Countersunk M3 screws (DIN 7991, 90° head, 6 mm across) clamp the 2 mm laminate plates of a quadcopter frame, each pulling about 1,330 N. This part sits between screw head and plate at sixteen places per frame, 4,800 a year. It must spread the load on the laminate, centre the head and leave nothing standing up that could catch on grass when the craft lands on it. At some places the plate's edge is only 3.3 mm from the screw's axis. It has to be light and survive knocks on stony ground.

Sinking the head into the plate itself would cut 1.6 mm out of 2 mm of laminate, so the cone goes into a separate ring. At 8 mm across it bears on 42 mm², which brings the pressure down to 1,330/42 = 32 MPa. At the nearest plate edges it overhangs by up to 0.7 mm and presses a little harder.

The 90° cone opens to 6.4 mm, so the head lies flush with the rim. A height of 2.2 mm leaves 0.6 mm of straight 3.2 mm hole under the cone. The upper outer edge is rounded by 0.6 mm so that it slides over grass and stones; the lower edge stays sharp to keep the full bearing face.

It is turned complete from aluminium 6061-T6 bar and parted off, which suits 4,800 a year without a press tool. It is then tumbled and anodised.

CAD program (build123d, mm):

```python
"""Cup washer."""

from build123d import *

M3_CLEAR = 3.2
CUP_D, CUP_H, CUP_EDGE = 8, 2.2, 0.6  # countersunk, so that the head lies flush with its rim
HEAD_D, HEAD_RIM = 6, 0.2  # DIN 7991 M3, as are all the screws
SINK_D = HEAD_D + 2 * HEAD_RIM
UP = (Align.CENTER, Align.CENTER, Align.MIN)

with BuildPart() as cup:
    Cylinder(CUP_D / 2, CUP_H, align=UP)
    fillet(cup.edges().filter_by(GeomType.CIRCLE).sort_by(Axis.Z)[-1], CUP_EDGE)
    with Locations((0, 0, CUP_H)):
        CounterSinkHole(M3_CLEAR / 2, SINK_D / 2, counter_sink_angle=90)

result = cup.part
```
